A 25 kg sewer crawler hangs from a rope on its folding lifting bail, and this is the bail's outer loop. Two hinged arms carry it, 165.3 apart between centres. Measure from their first screws: each arm has a flat top with M3 threads at 0, 12 and 24, and a step up at -9.5 that the legs must stop short of.

Folded, the loop lies flat round the camera lift, whose pivots reach 75 to either side of the middle, and passes behind a deck valve that ends at 104.5. A cross strip, held by an M3 screw into each leg from below, ties the legs at 145. The rope pulls at the crown; allow twice the weight for jerks, 490 N. It gets wet, dirty and dropped. The yearly number is 200.

A loop that hands and rope both hold should have no joints, so it is one flat bar of 304, 7.94 wide and 9.53 high, bent to a half circle of 82.65 mm centre radius. The legs come out straight at the arms' spacing, and their inner faces stand 78.7 from the middle, 3.7 clear of the lift's pivots.

The crown is the critical place. With nothing between the legs it would see 245 N x 82.65 mm = 20 N m on a section of 100 mm³, about 200 MPa, right at 304's yield. The cross strip keeps the legs apart and takes part of that, so the bow has a 3 mm hole for an M3 thread on either side of the arc.

Three counterbored holes in each leg, 3.2 deep, sink the M3 heads, so no screw catches a glove.

The part in CadQuery (millimetres):

```python
"""Bail bow. The arms' first screws are at y = 56 and their flat tops at z = 0; the crown lies toward +y."""

from math import sqrt
import cadquery as cq

CLEARANCE = {2: 2.4, 2.5: 2.9, 3: 3.4, 4: 4.5, 5: 5.5, 6: 6.6}
COUNTERBORE = {2: 4.4, 2.5: 5, 3: 6.2, 4: 7.6, 5: 9.2}
LINK_T = 7
POST_PLAY = 0.3
POST_X = (72, 78)
BOW_Y = 48
BOW_CENTRE_Y = 172
BOW = (7.938, 9.525)
BAIL_X = POST_X[1] + 1 + POST_PLAY / 2
BOW_R = BAIL_X + LINK_T / 2
BOW_SCREWS_Y = (56, 68, 80)
BAR_Y = 201
BAR_X = sqrt(BOW_R ** 2 - (BAR_Y - BOW_CENTRE_Y) ** 2)

r_in = BOW_R - BOW[0] / 2
r_out = BOW_R + BOW[0] / 2

result = (
    cq.Workplane("XY")
    .moveTo(r_out, BOW_Y)
    .lineTo(r_out, BOW_CENTRE_Y)
    .threePointArc((0, BOW_CENTRE_Y + r_out), (-r_out, BOW_CENTRE_Y))
    .lineTo(-r_out, BOW_Y)
    .lineTo(-r_in, BOW_Y)
    .lineTo(-r_in, BOW_CENTRE_Y)
    .threePointArc((0, BOW_CENTRE_Y + r_in), (r_in, BOW_CENTRE_Y))
    .lineTo(r_in, BOW_Y)
    .close()
    .extrude(BOW[1])
    .faces(">Z")
    .workplane(origin=(0, 0, 0))
    .pushPoints([(s * BOW_R, y) for s in (1, -1) for y in BOW_SCREWS_Y])
    .cboreHole(CLEARANCE[3], COUNTERBORE[3], 3.2)
    .faces(">Z")
    .workplane(origin=(0, 0, 0))
    .pushPoints([(s * BAR_X, BAR_Y) for s in (1, -1)])
    .hole(3)
)
```
